This piece joins a mower's blade disc to its motor shaft. Count heights from the shaft's end, upward to the motor. The shaft is 8 mm across, with a flat 3.5 mm from its axis over the last 10 mm, and an M4 thread 9 mm deep in its end. The motor's face is at 13 mm, and a fixed opening at least 32 mm across surrounds the shaft from 7 mm up. The disc is 2 mm steel with its upper face level with the shaft's end. It has a 12.2 mm centre hole and three 4.4 mm holes on a 10.5 mm radius, at 60°, 180° and 300° from the flat. It turns at 2,500 rpm with 0.6 N m at most, and a lost blade adds a rotating pull of about 14 N. Owners change discs, so the shaft joint should stay undisturbed. 20,000 a year, in wet clippings.

True running matters most here, so the hub is turned from 6061-T6 bar. The 8 mm bore, the neck and the flange's edge are cut in one chucking; then the piece is turned over for the disc's seat and spigot.

A flange 30 mm across and 7 mm thick carries the disc on three tapped M4 holes. It ends where the fixed opening begins. Above it a neck of 14 mm goes on for 5 mm, lengthens the grip on the shaft and stops 1 mm short of the motor. Below, a 12 mm spigot, 2 mm high, centres the disc.

The spigot's floor rests on the shaft's end, which sets the height without measuring. An M4 screw through it holds the hub on, and a set screw in the flange bears on the flat and carries the torque. The disc's hole passes over the head of the centre screw, so three screws part the disc from the hub, which stays on its shaft.

At 0.6 N m those three screws share 57 N, which friction under their heads holds easily.

CAD program (OpenSCAD, mm):

```openscad
// Disc hub. The shaft's end lies at z = 10, z points up to the motor, and the shaft's flat faces +x.

$fn = 96;
eps = 0.01;

DISC_Z = 8;
DISC_T = 2;
DISC_SCREWS = [10.5, 3, 60];  // radius, count, start angle

HUB_Z = DISC_Z + DISC_T;
HUB_SECTION = [
    [2.25, DISC_Z], [5.6, DISC_Z], [6, DISC_Z + 0.4], [6, HUB_Z],
    [15, HUB_Z], [15, HUB_Z + 7], [7, HUB_Z + 7], [7, HUB_Z + 12],
    [4, HUB_Z + 12], [4, HUB_Z], [2.25, HUB_Z]
];

module ring(radius, count, start = 0) {
    for (k = [0 : count - 1])
        rotate([0, 0, start + 360 * k / count])
            translate([radius, 0, 0])
                children();
}

module hub() {
    difference() {
        rotate_extrude()
            polygon(HUB_SECTION);

        ring(DISC_SCREWS[0], DISC_SCREWS[1], DISC_SCREWS[2])
            translate([0, 0, HUB_Z - eps])
                cylinder(d = 4, h = 7 + 2 * eps);

        // M4
        translate([2, 0, HUB_Z + 3.5])
            rotate([0, 90, 0])
                cylinder(d = 4, h = 14);
    }
}

hub();
```
